- **Job:** the sacrificial end stop of a robot's vertical axis. A slider runs along a fixed rod and strikes this piece, which bears on a fixed lug and is replaced after the blow.
- **Datum:** the lug's flat face, on the rod's axis.
- **Rod:** 30 mm diameter, running right through.
- **Centring:** a rubber bush, 41 mm outside, grips the rod from 0 to 12 mm and holds the piece by its bore.
- **Slider:** its flat face, 45 mm wide, arrives at 75 mm. Both faces reach from 28 mm below the axis to 24 mm above it.
- **Room:** a floor lies 28 mm below the axis, and a moving dog passes 27 mm above it.
- **Steady push:** 19 kN with no lasting set.
- **Blow:** 2.7 kJ with the drive off, absorbed within 60 mm. A lower force spares the joint's bearings.
- **Surroundings:** indoors, exposed, with wash water on the floor.
- **Quantity:** 800 a year.

The piece must be stiff under 19 kN, yet fold steadily under 2.7 kJ. A plain round tube in mild steel S235 does both, and ductile steel folds instead of cracking.

The bush sets the 41 mm bore, and the slider's face limits the outside to 45 mm. That leaves a 2 mm wall and 270 mm² of section. The steady push gives 19,000/270 = 70 MPa, under a third of yield.

I estimate a mean folding force of about 50 kN, so the blow takes 2,700/50 = 54 mm. The 21 mm left still clears the 12 mm bush. Folding force falls roughly with wall to the power 1.5, so a 1.5 mm wall would need about 80 mm, more than the tube has. A crush test must confirm the force, that the folds don't go solid before 54 mm, and that they clear the floor and the dog, which are 5.5 and 4.5 mm away.

The length is 75 mm, so the tube fills the gap exactly. It is sawn square from normalised precision tube, because both ends bear, then tumbled to remove burrs and zinc plated against the wash water.

The model, in CadQuery:

```python
"""Crush tube."""

import cadquery as cq

D = 45
WALL = 2
LENGTH = 75


def sleeve(inner, outer, length):
    return cq.Workplane("XY").circle(outer / 2).circle(inner / 2).extrude(length)


result = sleeve(D - 2 * WALL, D, LENGTH)
```
